Three wedge-shaped air chambers in a small automaton each need a flexible wall. A chamber lies between two wooden boards, 35 mm high and 52 mm long, that meet a wooden chest at one end with a gap of 2 mm; at the free end the gap works between 2.4 and 10.6 mm, in two of them some 160 times a minute, at up to 1,200 Pa. The wall closes the top, the bottom and the free end, and can be fixed only to the boards' edges and the chest. The thinnest board is 3 mm thick. Two of the boards swing on leather hinges, 0.8 mm off the chest, and the wall must cover the ends of those slits too. Two 6 mm boards are each shared by two chambers, and one of them has a 3 mm air inlet in its lower edge, 22 mm from the chest. The drive has only about 1 N to spare for pumping, so the wall must bend easily. At 150 automata a year that makes 450.

Little force and many bends ask for thin, soft leather: 0.25 thick. One seamless band is blocked damp over a pad that has the folds in it, so no seam can leak.

The wall folds inward in a V, 0.7 of the gap deep. At the middle position the free end's gap is 6.5, and the two legs of the V measure 1.72 x 6.5 = 11.2. The boards open to 10.6, so the leather never pulls tight. The spare leather at each corner lies double as a loose ear and rolls out as the chamber opens.

The glued laps are 2.95 wide near the hinge and run 6 onto the chest, so two of them just fit on a 6 mm edge. By 12 along they have narrowed to 1.8. Two laps then leave 2.4 open over the 3 mm inlet, a small loss that I accept.

The model, in CadQuery:

```python
"""Bellows skin. One seamless band of leather round a chamber, from the chest over the boards' edges and back to the chest.
The spare leather at each corner lies double against the end fold as an ear, unglued, and rolls out of it as the chamber opens."""

import math
import cadquery as cq


def sin(angle):
    return math.sin(math.radians(angle))


def cos(angle):
    return math.cos(math.radians(angle))


TOUCH = 0.02  # between the boards' free ends and the leather
BELLOWS_H = 35
BELLOWS_L = 52
GAP = 2
WEDGE = 5
SKIN_T = 0.25  # the thinnest leather that can be blocked
SKIN_FOLD, SKIN_START, EAR_GAP = 0.7, 1.5, 0.3  # the fold is that share of the gap deep: a span of 11.3 at the end, where the boards open to 10.7
SKIN_LAP, SKIN_TAB, SKIN_TAB_L, SKIN_TAB_END = 1.8, 2.95, 6, 12  # glued on the boards' edges; wider over the hinge slits and onto the chest, and narrow again before the middle board's inlet


def half_gap(x):
    """From the middle plane of a chamber to either board, that far from the hinge."""
    return GAP / 2 + x * sin(WEDGE / 2) / cos(WEDGE / 2)


SKIN_END, FOLD_SLOPE = BELLOWS_L + TOUCH, 2 * SKIN_FOLD
FOLD_LEG = math.hypot(1, FOLD_SLOPE)  # leather for each millimetre of the gap
SKIN_EDGE = [(x, half_gap(x) + lap) for x, lap in ((-SKIN_TAB_L, SKIN_TAB), (SKIN_TAB_L, SKIN_TAB), (SKIN_TAB_END, SKIN_LAP), (SKIN_END + SKIN_T, SKIN_LAP))]


def side_fold(out):
    """The room outside the upper fold, that far out from the leather's inner face; it runs out short of the hinge."""
    top = BELLOWS_H / 2

    def section(x):
        valley = top + out * FOLD_LEG - FOLD_SLOPE * half_gap(x)
        half_width = (top + 1 - valley) / FOLD_SLOPE
        return [(0, valley), (half_width, top + 1), (-half_width, top + 1)]

    fold = (
        cq.Workplane("YZ")
        .polyline(section(0)).close()
        .workplane(offset=SKIN_END + 1)
        .polyline(section(SKIN_END + 1)).close()
        .loft(ruled=True)
    )
    above = (
        cq.Workplane(cq.Plane(origin=(SKIN_START, 0, top), xDir=(0, 1, 0), normal=(1, 0, 2)))
        .workplane(offset=out)
        .rect(4 * BELLOWS_L, 4 * BELLOWS_L)
        .extrude(2 * BELLOWS_L)
    )
    return fold.intersect(above)


def end_fold(out):
    """The same for the fold down the chamber's end."""
    valley = SKIN_END + out * FOLD_LEG - FOLD_SLOPE * half_gap(SKIN_END)
    half_width = (SKIN_END + 1 - valley) / FOLD_SLOPE
    return (
        cq.Workplane("XY")
        .polyline([(valley, 0), (SKIN_END + 1, -half_width), (SKIN_END + 1, half_width)]).close()
        .extrude(BELLOWS_H, both=True)
    )


def skin_room():
    """What a skin closes in, with the boards and the chest that it lies on."""
    block = (
        cq.Workplane("XY")
        .box(SKIN_END + 2 * SKIN_TAB_L, BELLOWS_H, BELLOWS_H, centered=(False, True, True))
        .translate((-2 * SKIN_TAB_L, 0, 0))
    )
    fold = side_fold(0)
    return (
        block
        .cut(fold)
        .cut(fold.mirror("XY"))
        .union(block.intersect(end_fold(-EAR_GAP)))  # inside the ears
        .cut(end_fold(0))
    )


whole = (
    cq.Workplane("XY")
    .polyline([*SKIN_EDGE, *[(x, -y) for x, y in SKIN_EDGE[::-1]]]).close()
    .extrude(BELLOWS_H / 2 + SKIN_T, both=True)
)
outer_fold = side_fold(SKIN_T)
skin = (
    whole
    .cut(outer_fold)
    .cut(outer_fold.mirror("XY"))
    .union(whole.intersect(end_fold(-EAR_GAP - SKIN_T)))  # the ears
    .cut(end_fold(SKIN_T))
    .cut(skin_room())
)

result = skin
```
